A street sweeper's roller brush, 298 mm across, throws litter up and rearward, and this wall ahead of it must guide cans up to 70 mm across over the top. Measured from the road point below the roller's axis, the axis is 149 mm up, and lifts to 200 mm up and 13 mm back; side walls stand 632 mm apart, the deck's underside is 430 mm up, and a frame tube begins 210 mm ahead. One side wall also holds an M6 rivet nut for a door, in a 9 mm hole 148 mm ahead and 325 mm up; it reaches 8 mm in from that wall. A litter flap hangs below on two hinges whose axis is 135 mm up: they sit on a front face 197 mm ahead, with M5 screws 155 mm up, 182 and 218 mm either side of centre; grit and wet litter strike the wall at about 9 m/s, and 200 are needed a year.

The wall has to carry two hinges on an upright face and still turn litter rearward, so one sheet with one bend does both jobs. I use 3 mm S235, laser cut and bent, because 200 a year don't pay for a press tool.

The lower part stands upright from 137 to 210 mm. Its inner face is 197 − 3 − 149 = 45 mm from the bristle tips, so a can rides partly between two bristle rows. Above that the sheet leans back 28° and ends just under the deck. The sloping part is 51 mm clear at work, and about 39 mm with the roller lifted.

The sheet is 632 mm wide and fills the space between the side walls. The door's rivet nut sets the height of the bend: from a bend at 230 mm, the sloping front face would pass 4.5 mm from the nut's middle, and its bulge, about 12 mm across once set, needs 6 mm. From 210 mm it passes 9.5 mm away, which leaves 3.5 mm round the bulge. The four hinge holes are tapped M5 straight into the sheet, which gives 3 / 0.8 = 3.75 turns of thread. Its cut edges are broken by 0.3 mm, since hands reach in here to clear jams.

The model, in FreeCAD:

```python
"""Tunnel front. Leads the litter up and over the roller, 45 clear of its tips; a can rides in the gap between two rows.

x runs across from the middle, y rearward and z up from the road; the roller's axis is at y = 980, z = 149.
"""

import math
import FreeCAD as App
import Part
from FreeCAD import Vector

SIDES = (1, -1)
BACK = Vector(0, 1, 0)
EDGE_BREAK = 0.3  # of the cut edges that a hand meets
SILL = 430  # the deck's underside
HINGE_HOLES = (20, 18)
TUNNEL_X = 316
TUNNEL_Y = (783, 1150)
FRONT_T = 3
FLAP_Z = 135
FLAP_HINGE_X = 200


def break_edges(sheet, t):
    """Round the outline of a sheet that is then bent, or the ends of a tube, on both faces; it is done at the bench."""
    edges = []
    for e in sheet.Edges:
        c = e.CenterOfMass
        at_side = abs(c.x) > TUNNEL_X - 1
        at_end = c.z < FLAP_Z + 3 or c.z > SILL - 3
        if (at_side or at_end) and abs(e.Length - t) > 0.01:
            edges.append(e)
    return sheet.makeChamfer(EDGE_BREAK, edges)


def hinge_holes(s):
    """Of the leaf on side s of a hinge's axis: across and along."""
    return [(s * HINGE_HOLES[0], j * HINGE_HOLES[1]) for j in SIDES]


def flap_hinge_holes(s):
    return [(x + along, FLAP_Z + across) for x in (FLAP_HINGE_X, -FLAP_HINGE_X) for across, along in hinge_holes(s)]


broken = True

y = TUNNEL_Y[0] + FRONT_T
r = 3  # inner radius of the bend
bend_z = 210  # bent low enough to pass behind the door's rivet nut
top_y, top_z = y + 114, SILL - 2
angle = math.atan2(top_y - y, top_z - bend_z)
centre = Vector(-TUNNEL_X, y + r, bend_z - r * math.tan(angle / 2))


def across_sheet(a):
    """The direction from the inner to the outer face, where the sheet leans by a."""
    return Vector(0, -math.cos(a), math.sin(a))


inner = [centre + across_sheet(a) * r for a in (0, angle / 2, angle)]
outer = [centre + across_sheet(a) * (r + FRONT_T) for a in (0, angle / 2, angle)]
inner_foot = Vector(-TUNNEL_X, y, FLAP_Z + 2)
outer_foot = Vector(-TUNNEL_X, TUNNEL_Y[0], FLAP_Z + 2)
inner_top = Vector(-TUNNEL_X, top_y, top_z)
outer_top = inner_top + across_sheet(angle) * FRONT_T

section = Part.Wire([
    Part.LineSegment(inner_foot, inner[0]).toShape(),
    Part.Arc(*inner).toShape(),
    Part.LineSegment(inner[2], inner_top).toShape(),
    Part.LineSegment(inner_top, outer_top).toShape(),
    Part.LineSegment(outer_top, outer[2]).toShape(),
    Part.Arc(outer[2], outer[1], outer[0]).toShape(),
    Part.LineSegment(outer[0], outer_foot).toShape(),
    Part.LineSegment(outer_foot, inner_foot).toShape(),
])
wall = Part.Face(section).extrude(Vector(2 * TUNNEL_X, 0, 0))
wall = wall.cut([Part.makeCylinder(5 / 2, FRONT_T, Vector(x, TUNNEL_Y[0], z), BACK) for x, z in flap_hinge_holes(1)])
if broken:
    wall = break_edges(wall, FRONT_T)

result = wall
Part.show(result)
```
